- The part at the centre of a five-legged chair base that holds the gas column upright and lets it be driven out for exchange.
- Heights are above the floor, on the column's axis.
- Column: a 1 in 20 cone, with its small end at 67 mm, growing to 50 mm diameter at 127 mm. Above that it is a straight 50 mm tube.
- A steel star plate, 12 mm thick with a 60.4 mm bore, lies from 76 to 88 mm and must become one with this part. Keep 6 mm free on each side of it for the joint.
- Five wooden leg roots, hollowed to a 30 mm radius, bear on the outside from 94 mm upward.
- A wooden collar closes the top at 160 mm.
- Loads: 1,550 N down the column, and 5.2 kN inward from one leg.
- 300 a year, for dry indoor use.

The leg roots fix the outside at 60 mm and the column fixes the taper, so what remains is length, wall and the order of work. I turn the part from S235 bar, which welds readily.

It runs from 70 to 159 mm. The foot stands 6 mm below the star plate, which gives the lower weld its room, and the top stays 1 mm under the collar. The column's end stands 3 mm out below, so the cone can never bottom.

The bore follows the 1 in 20 taper up to 147 mm, then runs straight at 51 mm. The column's cone engages over 57 mm, and its tube passes freely above. The wall is 6.4 mm at the foot and 4.5 mm at the top. There the tube lies no more than 0.5 mm away and backs the wall against the legs' thrust.

Welding would pull the cone out of true, so the cone is finished afterwards.

CAD program (CadQuery, mm):

```python
"""Hub socket. Its cone is finished after the star plate is welded on."""

import cadquery as cq

LEG_ROOT = 30
ROOT_TOP = 164
SPIGOT_L = 4
SOCKET_D, SOCKET_FOOT, SOCKET_TOP = 2 * LEG_ROOT, 70, ROOT_TOP - SPIGOT_L - 1
TUBE_D = 50
TUBE_CONE = 60
TAPER = 1 / 20
COLUMN_FOOT = 67


def socket_bore():
    """Radius and height up the socket: the column's 50 mm cone, then room for its tube."""
    neck = COLUMN_FOOT + TUBE_CONE
    return [(TUBE_D / 2 + TAPER / 2 * (z - neck), z) for z in (SOCKET_FOOT, neck + 20)] + [(TUBE_D / 2 + TAPER * 10, SOCKET_TOP)]


socket = (
    cq.Workplane("XZ")
    .polyline([(SOCKET_D / 2, SOCKET_TOP), *socket_bore()[::-1], (SOCKET_D / 2, SOCKET_FOOT)])
    .close()
    .revolve(360, (0, 0, 0), (0, 1, 0))
)

result = socket
```
